- Closes one side of a robot's upper arm over a gear and a belt drive. 1,000 a year.
- Datum: the shoulder axis on the arm's flat side face; x to the rear, z up the arm.
- The face's edge, to be met flush: radius 54.7 about (0, 0) and 41.7 about (0, 210). The front is bowed at 1,700. The rear is hollow at 900, between blends of 25 about (66, 47) and 40 about (76, 172).
- M3 threads, 8 deep, at (-43, 42), (30, 42), (-35, 177) and (26, 177).
- Underneath: a gear cap of radius 45, 14 high, with screw heads to 17; pulleys at (0, 210) and (-8, 100), up to 10 high.
- Nothing may stand more than 40 above the face.
- Indoor use, knocks by hand, no opening over 2.5 mm.

The tall gear cap sits at one end and only low pulleys at the other, so the cover is a crowned shell. It is 28 mm high over the shoulder and about 13 mm over the elbow.

I mould it in ABS. At 1,000 a year the tool pays, and the screw posts form in the same shot, which a formed sheet could not give. The shell's wall is about 2.2 mm; the posts have about 1.8 mm round their holes, and the wells 1.6 mm.

The sides lean in by 15°, so the shell leaves the mould freely. They still pass the gear cap's screw heads by about 3 mm. The top edge is rounded at 6 mm.

Each screw goes down a post that lands on the arm's face, so tightening it does not bend the shell. The heads sit in 8 mm wells, 20 mm above the face at the lower pair and 11 mm at the upper. M3 x 25 and M3 x 16 screws then both reach 5 mm into the threads.

The model, in FreeCAD:

```python
"""Arm drive cover. The origin is on the shoulder axis at the arm's middle: the arm's side face lies at y = -60, and the cover rises from it toward -y."""

import math
import FreeCAD as App
import Part
from FreeCAD import Vector

REAR = Vector(1, 0, 0)
DRIVE = Vector(0, -1, 0)

ARM_LENGTH = 210
CLEAR = {2: 2.4, 2.5: 2.9, 3: 3.4, 4: 4.5, 5: 5.5, 6: 6.6}
ARM = [(0, 0, 56, 0), (66, 47, -24, -900), (76, 172, -39, 0), (0, ARM_LENGTH, 43, 1700)]
ARM_HALF = 60
ARM_SCREWS = [(-43, 42), (30, 42), (-35, 177), (26, 177)]
COVER_WALL = 2.2
ARM_COVER_TOP, ARM_COVER_LEAN, ARM_COVER_EDGE = 88, 15, 6
ARM_COVER_CROWN = (340, 1520)  # radii across and along the arm
ARM_HEAD_SEATS = [80, 80, 71, 71]  # how far out from the arm's middle each cover screw's head bears
HEAD_WELL = 8


def turned(v, angle):
    """A vector of the side view turned by an angle, from +x toward +z."""
    return App.Rotation(DRIVE, angle).multVec(v)


def flank(a, b):
    """The outward normals where the flank from circle a leaves it and where it meets circle b."""
    span = Vector(b[0] - a[0], 0, b[1] - a[1])
    way = Vector(span).normalize()
    if not a[3]:
        normal = turned(way, -math.degrees(math.acos((a[2] - b[2]) / span.Length)))
        return normal, normal
    p, q = a[3] - a[2], a[3] - b[2]
    normal = turned(way, -math.degrees(math.acos((q * q - p * p - span.Length ** 2) / (2 * p * span.Length))))
    return normal, (span + normal * p) * (1 / q)


def tangent_arc(start, end, tangent):
    """The arc from start to end that sets off along a unit tangent."""
    chord = end - start
    way = Vector(chord).normalize()
    middle = start + (tangent + way) * (chord.Length / 2 / (1 + tangent.dot(way)))
    return Part.Arc(start, middle, end).toShape()


def outline(chain, y, inset):
    """A link's side outline at y, drawn in by inset."""
    normals = [flank(a, b) for a, b in zip(chain, chain[1:] + chain[:1])]
    edges = []
    for k, (x, z, r, bow) in enumerate(chain):
        centre, (x2, z2, r2, _) = Vector(x, y, z), chain[(k + 1) % len(chain)]
        arrive, (leave, meet) = normals[k - 1][1], normals[k]
        start, end = centre + leave * (r - inset), Vector(x2, y, z2) + meet * (r2 - inset)
        edges.append(tangent_arc(centre + arrive * (r - inset), start, turned(arrive, 90)))
        if bow:
            edges.append(tangent_arc(start, end, turned(leave, 90)))
        else:
            edges.append(Part.LineSegment(start, end).toShape())
    return Part.Wire(edges)


def crowned(chain, rows):
    """A body lofted through a link's outline at rows of (y, inset)."""
    return Part.makeLoft([outline(chain, y, inset) for y, inset in rows], True, True)


def drafted(y0, y1, inset, angle):
    """Rows for a wall that leans in from y0 to y1."""
    return [(y0, inset), (y1, inset + abs(y1 - y0) * math.tan(math.radians(angle)))]


def plug(at, out, d, length, taper):
    """A round core from a point outward; taper narrows it on the way."""
    return Part.makeCone(d / 2, d / 2 - length * math.tan(math.radians(taper)), length, at, out)


def screw_wells(body, seats, out, rim, wall, thread=3):
    """In the outer body, a well and a hole for each screw; in the room, the boss round them."""
    for at in seats:
        post = at.dot(out) - rim + 1
        if wall:
            body = body.cut(plug(at - out * wall, out, HEAD_WELL + 3.2, 20, taper=-1))
            body = body.cut(plug(at, -out, CLEAR[thread] + 4, post, taper=0.7))
        else:
            body = body.cut(plug(at, out, HEAD_WELL, 20, taper=-1.5))
            body = body.cut(plug(at - out * post, out, CLEAR[thread], post + 1, taper=-0.7))
    return body


def arm_cover_body(wall=0.0):
    across, along = ARM_COVER_CROWN
    body = crowned(ARM, drafted(-ARM_HALF, -ARM_COVER_TOP - 2, 1.3 + wall, ARM_COVER_LEAN))

    spine = DRIVE * (ARM_COVER_TOP - along)
    half, back = 70, 50 - ARM_HALF
    middle, radius = across - ARM_COVER_TOP, across - wall
    side = middle - math.sqrt(radius ** 2 - half ** 2)
    left, right = Vector(-half, side, 0), Vector(half, side, 0)
    crown = Part.Face(Part.Wire([
        Part.Arc(left, Vector(0, middle - radius, 0), right).toShape(),
        *Part.makePolygon([right, Vector(half, back, 0), Vector(-half, back, 0), left]).Edges,
    ]))
    body = body.common(crown.rotated(spine, REAR, -12).revolve(spine, REAR, 24))

    edges = [e for f in body.Faces if isinstance(f.Surface, Part.Toroid) for e in f.Edges]
    body = body.makeFillet(ARM_COVER_EDGE - wall, edges)
    seats = [Vector(x, -y, z) for (x, z), y in zip(ARM_SCREWS, ARM_HEAD_SEATS)]
    return screw_wells(body, seats, DRIVE, ARM_HALF, wall)


def make_arm_drive_cover():
    return arm_cover_body().cut(arm_cover_body(COVER_WALL))


result = make_arm_drive_cover()
Part.show(result)
```
